Patch cords run along the front of a rack panel, through a row of guides. Design one guide; 250,000 are needed a year, all alike.

- Datum: middle of its seat on the panel's front face.
- The panel is 1.5 mm steel with three 3.5 mm holes on the guide's vertical centre line, 10.5 mm above, 10.5 mm below and 2 mm above the datum. Thread-forming screws, 3 x 8 mm, come from behind through the outer two.
- Room: 24 mm up, 20 mm down, 15 mm to each side, 88 mm forward.
- It holds 24 cords of 6 mm at 60% fill. They go in and out while plugged in at both ends.
- Loads: 10 N of cords; at the front end, 50 N forward or 30 N sideways.
- It must not fit upside down.
- Dry rooms.

Cords that stay plugged in can only enter sideways, so the guide is a loop with an 8 mm split at its lower front, between a nose and an upturned tip. The window is about 1,450 mm²; the cords need 1,130 mm².

It is injection moulded in PA6-GF30, parted in the plane of the loop with 1 degree of draft. Grooves in both sides turn the arms into an I, which avoids thick sections yet keeps two skins across the full 9 mm against the side pull. That pull gives 30 x 62 / 48 = 39 MPa at the upper root from bending alone; twist adds to it, so it needs a test.

The foot is 8 mm deep, for pilot holes of 2.4 x 7 mm; the screws reach 6.5 mm into them. Beside these the groove is only a shallow flute, which leaves 2 mm of wall. Between them the foot is cored out, except for a rib with a 2 mm peg. The peg enters the third hole only when the split faces down.

CAD program (FreeCAD, mm):

```python
"""Ring. Origin in the middle of the foot's seat; the mould parts at x = 0, and a slide forms the seat."""

import math

import FreeCAD as App
import Part
from FreeCAD import Vector

SHEET = 1.5
RING_WIDTH, RING_HEIGHT, REACH = 9, 37, 74.5
FOOT = 8  # from the panel to the window
ROOT, BAND = 5.5, 4  # depth of the arms, which taper from the foot
NOSE_R, NOSE_DROP = 18, 23
TIP_R, TIP_RISE = 14, 17.5
SPLIT = 8  # between nose and tip
HEEL_R, ROOT_R, END_R, EDGE_R = 2, 4.5, 1.8, 0.3
SEAT_CUT = 0.5  # taken off the drafted back of the foot, so that it stands flat
NOSE_SKIN, FOOT_SKIN = 1.3, 1.8  # beside the grooves; thickest where a side pull bends the arms most
NOSE_WEB, FOOT_WEB = 2, 3  # between the two grooves
POCKET_SPAN, POCKET_R, FLOOR_R = 26, 2, 0.4  # the grooves end in a pocket at each heel
FLUTE_Y, FLUTE_R, FLUTE_DEPTH = 3.8, 2.5, 1.3  # from pocket to pocket
DRAFT = 1
SCREW_SPAN = 21  # one screw beside each arm's root
PILOT_D, PILOT_DEPTH, LEAD_IN_D, LEAD_IN_ANGLE = 2.4, 7, 3.2, 40
CORE, CORE_R, RIB = (14, 3.4), 1, 2.2
PEG_D, PEG_Z = 2, 2  # off centre, so that a ring fits only with its split down

ORIGIN, X, Y, Z = Vector(0, 0, 0), Vector(1, 0, 0), Vector(0, 1, 0), Vector(0, 0, 1)
TO_YZ = App.Rotation(Vector(1, 1, 1), 120)  # x, y, z become y, z, x
TO_XZ = App.Rotation(X, 90)  # x, y, z become x, z, -y


def corner_arcs(corners):
    """Centre and radius of the arc in each corner, anticlockwise; the radius is negative in a hollow corner."""
    points = [Vector(x, y, 0) for x, y in corners]
    arcs = []
    for i, radius in enumerate(corners.values()):
        before = (points[i] - points[i - 1]).normalize()
        after = (points[(i + 1) % len(points)] - points[i]).normalize()
        turn = before.cross(after).z
        radius = math.copysign(radius, turn)
        arcs.append((points[i] + (after - before) * (radius / turn), radius))
    return arcs


def outline(arcs, height):
    """The wire round the arcs and their common tangents, drawn in by the draft at this height."""
    inset = height * math.tan(math.radians(DRAFT))
    normals, runs = [], []
    for (centre, radius), (next_centre, next_radius) in zip(arcs, arcs[1:] + arcs[:1]):
        span, change = next_centre - centre, next_radius - radius
        square = span.Length**2 - change**2
        run = math.sqrt(square) if square > 1e-9 else 0  # no line between arcs that touch
        normal = span * change + Vector(-span.y, span.x, 0) * run
        normals.append(normal * (1 / span.Length**2))
        runs.append(run)

    ends = []
    for i, (centre, radius) in enumerate(arcs):
        middle = (normals[i - 1] + normals[i]).normalize()
        ends.append(
            [
                centre + Vector(0, 0, height) - normal * (radius - inset)
                for normal in (normals[i - 1], middle, normals[i])
            ]
        )
    edges = []
    for i, points in enumerate(ends):
        edges.append(Part.Arc(*points).toShape())
        if runs[i]:
            edges.append(Part.LineSegment(points[2], ends[(i + 1) % len(ends)][0]).toShape())
    return Part.Wire(edges)


def drafted(arcs, height, base, rotation):
    """A solid on the outline that narrows with the draft."""
    solid = Part.makeLoft([outline(arcs, 0), outline(arcs, height)], True, True)
    solid.Placement = App.Placement(base, rotation)
    return solid


def round_end(solid, direction, radius):
    """Fillet the edges of the face that lies farthest in the direction."""
    end = max(solid.Faces, key=lambda face: face.CenterOfMass.dot(direction))
    return solid.makeFillet(radius, end.Edges)


def loop(skin=0, foot_skin=0):
    """The ring's side outline; with the skins at nose and foot, that of the groove in its side."""
    top, band, taper = RING_HEIGHT / 2, BAND - 2 * skin, ROOT - BAND
    heel, root, inside = SEAT_CUT - foot_skin, foot_skin - FOOT, top - ROOT
    nose, nose_end = skin - REACH, top - NOSE_DROP + skin
    tip, tip_end = nose + BAND + SPLIT, TIP_RISE - top - skin
    corners = {  # (y, z): radius
        (heel, top - foot_skin): HEEL_R - skin,
        (nose, top - skin): NOSE_R - skin,
        (nose, nose_end): END_R - skin,
        (nose + band, nose_end): END_R - skin,
        (nose + band, top - BAND + skin): NOSE_R - BAND + skin,
        (root, inside + foot_skin): ROOT_R - foot_skin,
        (root, -inside - foot_skin): ROOT_R - foot_skin,
        (tip + band, -inside - skin): TIP_R - BAND + skin,
        (tip + band, tip_end): END_R - skin,
        (tip, tip_end): END_R - skin,
        (tip, taper - top + skin): TIP_R - skin,
        (heel, foot_skin - top): HEEL_R - skin,
    }
    return corner_arcs(corners)


# Loop, drafted both ways from the parting
half = round_end(drafted(loop(), RING_WIDTH / 2, ORIGIN, TO_YZ), X, EDGE_R)
ring = half.fuse(half.mirror(ORIGIN, X))
ring = ring.cut(
    Part.makeBox(2 * RING_WIDTH, FOOT, 2 * RING_HEIGHT, Vector(-RING_WIDTH, 0, -RING_HEIGHT))
)

# A groove in each side of each arm leaves two skins and a web, which thin toward the nose
floor = Part.Face(
    Part.makePolygon(
        [
            Vector(-FOOT_WEB / 2, 0, -RING_HEIGHT),
            Vector(-NOSE_WEB / 2, -REACH, -RING_HEIGHT),
            Vector(RING_WIDTH, -REACH, -RING_HEIGHT),
            Vector(RING_WIDTH, 0, -RING_HEIGHT),
            Vector(-FOOT_WEB / 2, 0, -RING_HEIGHT),
        ]
    )
).extrude(Vector(0, 0, 2 * RING_HEIGHT))
pocket_end = POCKET_SPAN / 2 + POCKET_R


def pocket(root, z):
    """The arcs at the end of a pocket: one that touches the root's arc, and one at the heel."""
    centre, radius = root
    y = centre.x + math.sqrt((POCKET_R - radius) ** 2 - (z - centre.y) ** 2)
    heel = SEAT_CUT - FOOT_SKIN - POCKET_R
    return [(Vector(y, z, 0), POCKET_R), (Vector(heel, z, 0), POCKET_R)]


side = loop(NOSE_SKIN, FOOT_SKIN)
upper = side[:6] + pocket(side[5], pocket_end)
lower = side[6:] + pocket(side[6], -pocket_end)[::-1]
for arcs in (upper, lower):
    groove = drafted(arcs, RING_WIDTH / 2, Vector(-RING_WIDTH / 2, 0, 0), TO_YZ)
    groove = round_end(groove.cut(floor), X, FLOOR_R)
    ring = ring.cut(groove).cut(groove.mirror(ORIGIN, X))

# Along the foot it runs on as a shallow flute, which leaves a wall round the screws
flute_x = RING_WIDTH / 2 + FLUTE_R - FLUTE_DEPTH
for x in (-flute_x, flute_x):
    ring = ring.cut(Part.makeCylinder(FLUTE_R, 2 * pocket_end, Vector(x, -FLUTE_Y, -pocket_end)))

# Pilot holes with a lead-in
lead_in_depth = LEAD_IN_D / 2 / math.tan(math.radians(LEAD_IN_ANGLE / 2))
for z in (-SCREW_SPAN / 2, SCREW_SPAN / 2):
    pilot = Part.makeCylinder(PILOT_D / 2, PILOT_DEPTH, Vector(0, 0, z), -Y)
    lead_in = Part.makeCone(LEAD_IN_D / 2, 0, lead_in_depth, Vector(0, 0, z), -Y)
    ring = ring.cut(pilot.fuse(lead_in))

# Between them the foot is cored out, but for a rib that carries the peg
for low, high in (
    (-CORE[0] / 2, PEG_Z - RIB / 2),
    (PEG_Z + RIB / 2, CORE[0] / 2),
):
    core_outline = {  # (x, z): radius
        (-CORE[1] / 2, low): CORE_R,
        (CORE[1] / 2, low): CORE_R,
        (CORE[1] / 2, high): CORE_R,
        (-CORE[1] / 2, high): CORE_R,
    }
    core = drafted(corner_arcs(core_outline), FOOT - FOOT_SKIN, ORIGIN, TO_XZ)
    ring = ring.cut(round_end(core, -Y, FLOOR_R))

peg_end_r = PEG_D / 2 - SHEET * math.tan(math.radians(DRAFT))
peg = Part.makeCone(PEG_D / 2, peg_end_r, SHEET, Vector(0, 0, PEG_Z), Y)
peg = round_end(peg, Y, EDGE_R)

result = ring.fuse(peg).removeSplitter()
Part.show(result)
```
